Holds one wheel drive of a small lunar rover and ties it to the end frame and a brace. 20 a year, this hand. Vacuum, dust.

Datum: wheel axis. z runs outboard from the rover's middle plane, x away from its centre, y up (mm).
- Gearhead: 22 diameter, face at z = 48. Its 22 mm flange fills z = 48 to 58, with radial M2 threads at z = 50.5, at 60, 195 and 285 degrees from +x.
- Bearings 10 x 22 x 6 at z = 58 and 73; a 16.2 mm circlip turns just outboard.
- Dust cover at z = 83: 17 mm spigot, three M1.6 screws at radius 10.1 (30, 150, 270 degrees).
- Frame: a bar outward of its flat face at x = -12, y = 19 to 34, ending at z = 65.8. At y = 26.5: M3 screws at z = 44 and 56, 3 x 12 dowels at z = 38 and 62.
- Brace: 3 mm tang at z = 70, M2 eye at x = -18.5, y = 33.5, rising inward at 22 degrees, entering from above.
- Loads: 3 N m; 106 N at z = 93; brace 150 N.

The bearings, flange and gearhead all want 22 mm, so one bore takes them all from inboard, z = 34 to 79, and they line up by themselves. It ends at a 4 mm lip with a 17 mm hole: the lip stops the outer bearing, clears the circlip, centres the cover and holds its M1.6 threads.

The barrel is 26 mm outside, a 2 mm wall. Three countersunk screws through it hold the flange against 3 N m: 3,000 / 11 / 3 = 91 N each. With such a wall and such small threads I choose 7075, milled in one piece so that no joint lies between bearings and frame.

A 10 mm web backs the frame's face. It gives the M3 screws full-depth threads and the dowels blind holes 6.3 deep. Past the frame's end the web grows into a solid node, 66 to 76, with a 3.1 mm slot for the tang. The slot is open above and behind, so the brace swings in. Its screw enters from outboard and threads into the metal beyond the slot.

The model, in FreeCAD:

```python
"""Drive housing."""

import math

import FreeCAD as App
import Part
from FreeCAD import Vector

GEAR_FACE = 48
FLANGE_T, FLANGE_SCREW_ANGLES = 5, (0, 135, 225)  # three radial screws hold the flange in the barrel
FLANGE_SCREW_AT = GEAR_FACE + FLANGE_T / 2
LEAD_LEAN = 30
BEARING_D = 22
BEARING_W = 6
BEARINGS_AT = (58, 73)
BEARINGS_END = BEARINGS_AT[1] + BEARING_W
NOSE, NOSE_BORE = 83, 17  # outer face of the drive housing; its lip is the bearings' other stop, and clears the circlip
COVER_SCREW_R = 10.1
COVER_SCREW_ANGLES = (30, 150, 270)
BARREL_D, BARREL_FROM = 26, 34
NODE_FROM, FIN_FROM = 66, 76
WEB_BACK, WEB_FACE, WEB_FOOT, WEB_TOP, WEB_ROOT = -22, -12, 16, 37, 4.2
FIN = [(-8, 0), (10.5, 0), (0.5, WEB_TOP), (-8, WEB_TOP)]
WEB_SCREWS_AT, WEB_DOWELS_AT, WEB_SCREW_H = (44, 56), (38, 62), 26.5
DOWEL_D = 3
DOWEL_DEPTH = 6.3
STRUT_PIN = (-18.5, 33.5)
STRUT_SLOT_TO, STRUT_SLOT_FLOOR = -11, 28
STRUT_Y = 70
CLEVIS_W = 3.1
CLEVIS_LEAD = 0.5
CLEAR = {1.6: 1.7, 2: 2.2, 2.5: 2.7, 3: 3.4, 4: 4.5}  # clearance holes
SINK_D = 4.5

Z = Vector(0, 0, 1)


def polar(radius, angle):
    return radius * math.cos(math.radians(angle)), radius * math.sin(math.radians(angle))


def facing(shape, at, way):
    """A copy of the shape at a point, with its z turned to look that way."""
    return shape.transformed(App.Placement(at, App.Rotation(Z, way)).toMatrix())


def turned(profile):
    """A solid of revolution about z from its corners (radius, z)."""
    points = [Vector(r, 0, z) for r, z in profile]
    return Part.Face(Part.makePolygon(points + points[:1])).revolve(Vector(0, 0, 0), Z, 360)


def reamed(d, depth):
    """A blind reamed hole below z = 0, with the drilled hole that runs on under it."""
    return turned([(0, 0), (d / 2, 0), (d / 2, -depth), (d / 2 - 0.1, -depth), (d / 2 - 0.1, -depth - 1), (0, -depth - 1)])


def countersunk(d, sink_d, depth):
    """A hole below z = 0 with a 90 degree countersink."""
    return turned([(0, 0), (sink_d / 2, 0), (d / 2, (d - sink_d) / 2), (d / 2, -depth), (0, -depth)])


def rounded(centre, start, end):
    """The short arc about a centre."""
    middle = ((start + end) * 0.5 - centre).normalize()
    return Part.Arc(start, centre + middle * (start - centre).Length, end).toShape()


def barrel_arc(start, end):
    """The barrel's outline from start to end, by way of its underside."""
    return Part.Arc(start, Vector(0, -BARREL_D / 2, 0), end).toShape()


def root(start, end):
    """The root fillet between the barrel and a line that leaves it: centre, end on the line, end on the barrel."""
    along = (end - start).normalize()
    foot = start - along * start.dot(along)
    distance = foot.Length
    out = foot * (1 / distance)
    reach = BARREL_D / 2 + WEB_ROOT
    centre = out * (distance + WEB_ROOT) + along * math.sqrt(reach**2 - (distance + WEB_ROOT) ** 2)
    return centre, centre - out * WEB_ROOT, centre * (BARREL_D / 2 / reach)


def fin_side():
    """The fin's sloping side, from the barrel to the top: first point, edges, last point."""
    low, tip = Vector(*FIN[1], 0), Vector(*FIN[2], 0)
    centre, on_line, on_barrel = root(low, tip)
    down = (low - tip).normalize()
    setback = 2 / math.tan(down.getAngle(Vector(-1, 0, 0)) / 2)
    before, after = tip + down * setback, tip - Vector(setback, 0, 0)
    edges = [
        rounded(centre, on_barrel, on_line),
        Part.makeLine(on_line, before),
        rounded(after - Vector(0, 2, 0), before, after),
    ]
    return on_barrel, edges, after


def web_section():
    """The barrel and the web that the frame is screwed to."""
    foot, crown = Vector(WEB_BACK, WEB_FOOT, 0), Vector(0, BARREL_D / 2, 0)
    centre, on_line, on_barrel = root(Vector(0, -2, 0), foot)
    start = Vector(WEB_FACE + WEB_ROOT, BARREL_D / 2, 0)
    end = Vector(WEB_FACE, BARREL_D / 2 + WEB_ROOT, 0)
    edges = [
        Part.makeLine(foot, on_line),
        rounded(centre, on_line, on_barrel),
        barrel_arc(on_barrel, crown),
        Part.makeLine(crown, start),
        rounded(Vector(start.x, end.y, 0), start, end),
    ]
    edges += Part.makePolygon([end, Vector(WEB_FACE, WEB_TOP, 0), Vector(WEB_BACK, WEB_TOP, 0), foot]).Edges
    return Part.Face(Part.Wire(edges))


def node_section():
    """The barrel, the fin and the strut's square block, which overhangs a cove."""
    height = WEB_FOOT - WEB_ROOT
    reach = BARREL_D / 2 + WEB_ROOT
    cove = Vector(-math.sqrt(reach**2 - height**2), height, 0)
    foot, cove_top = Vector(WEB_BACK, WEB_FOOT, 0), Vector(cove.x, WEB_FOOT, 0)
    cove_end = cove * (BARREL_D / 2 / reach)
    side_from, side, side_to = fin_side()
    edges = [
        Part.makeLine(foot, cove_top),
        rounded(cove, cove_top, cove_end),
        barrel_arc(cove_end, side_from),
        *side,
    ]
    edges += Part.makePolygon([side_to, Vector(WEB_BACK, WEB_TOP, 0), foot]).Edges
    return Part.Face(Part.Wire(edges))


def fin_section():
    """The barrel and the fin."""
    back_top = Vector(*FIN[3], 0)
    centre, on_line, on_barrel = root(Vector(*FIN[0], 0), back_top)
    side_from, side, side_to = fin_side()
    edges = [
        Part.makeLine(back_top, on_line),
        rounded(centre, on_line, on_barrel),
        barrel_arc(on_barrel, side_from),
        *side,
        Part.makeLine(side_to, back_top),
    ]
    return Part.Face(Part.Wire(edges))


def slab(section, z_from, z_to):
    return section.extrude(Vector(0, 0, z_to - z_from)).translated(Vector(0, 0, z_from))


inboard, outboard, dowel_hole = web_section(), node_section(), reamed(DOWEL_D, DOWEL_DEPTH)
housing = slab(inboard, BARREL_FROM, NODE_FROM)
housing = housing.fuse(slab(outboard, NODE_FROM, FIN_FROM))
housing = housing.fuse(slab(fin_section(), FIN_FROM, NOSE)).removeSplitter()

bore, lip = BEARING_D / 2, NOSE_BORE / 2  # one bore takes the gearhead, its flange and both bearings
seats = [(bore + 0.4, BARREL_FROM), (bore, BARREL_FROM + 0.4), (bore, BEARINGS_END), (lip, BEARINGS_END), (lip, NOSE - 0.3), (lip + 0.3, NOSE)]
housing = housing.cut(turned([(0, BARREL_FROM), *seats, (0, NOSE)]))

for angle in COVER_SCREW_ANGLES:
    at = Vector(*polar(COVER_SCREW_R, angle), BEARINGS_END)
    housing = housing.cut(Part.makeCylinder(0.8, NOSE - BEARINGS_END, at))  # M1.6

flange_hole = countersunk(CLEAR[2], SINK_D, BARREL_D / 4)
for angle in FLANGE_SCREW_ANGLES:
    way = Vector(*polar(1, 90 - LEAD_LEAN + angle), 0)
    housing = housing.cut(facing(flange_hole, way * (BARREL_D / 2) + Vector(0, 0, FLANGE_SCREW_AT), way))

for z in WEB_SCREWS_AT:
    housing = housing.cut(Part.makeCylinder(1.5, WEB_FACE - WEB_BACK, Vector(WEB_BACK, WEB_SCREW_H, z), Vector(1, 0, 0)))  # M3
for z in WEB_DOWELS_AT:
    housing = housing.cut(facing(dowel_hole, Vector(WEB_FACE, WEB_SCREW_H, z), Vector(1, 0, 0)))

# clevis for the strut
slot_back, slot_end = WEB_BACK - 1, STRUT_SLOT_TO - CLEVIS_W / 2
slot_low, slot_high = STRUT_Y - CLEVIS_W / 2, STRUT_Y + CLEVIS_W / 2
low_end, high_end = Vector(slot_end, WEB_TOP, slot_low), Vector(slot_end, WEB_TOP, slot_high)
slot_edges = [Part.Arc(low_end, Vector(STRUT_SLOT_TO, WEB_TOP, STRUT_Y), high_end).toShape()]
slot_edges += Part.makePolygon([high_end, Vector(slot_back, WEB_TOP, slot_high), Vector(slot_back, WEB_TOP, slot_low), low_end]).Edges
slot = Part.Face(Part.Wire(slot_edges)).extrude(Vector(0, STRUT_SLOT_FLOOR - WEB_TOP, 0))
housing = housing.cut(slot)
mouth = [
    edge
    for edge in housing.Edges
    if abs(edge.CenterOfMass.y - WEB_TOP) < 0.01 and abs(edge.CenterOfMass.z - STRUT_Y) < CLEVIS_W
]
housing = housing.makeChamfer(CLEVIS_LEAD, mouth)

pin = Vector(*STRUT_PIN, FIN_FROM)
housing = housing.cut(countersunk(CLEAR[2], SINK_D, FIN_FROM - STRUT_Y).translated(pin))
housing = housing.cut(Part.makeCylinder(1, 13, pin, Vector(0, 0, -1)))  # M2
housing = housing.cut(Part.makeCylinder(0.8, 14.5, pin, Vector(0, 0, -1)))

result = housing
Part.show(result)
```
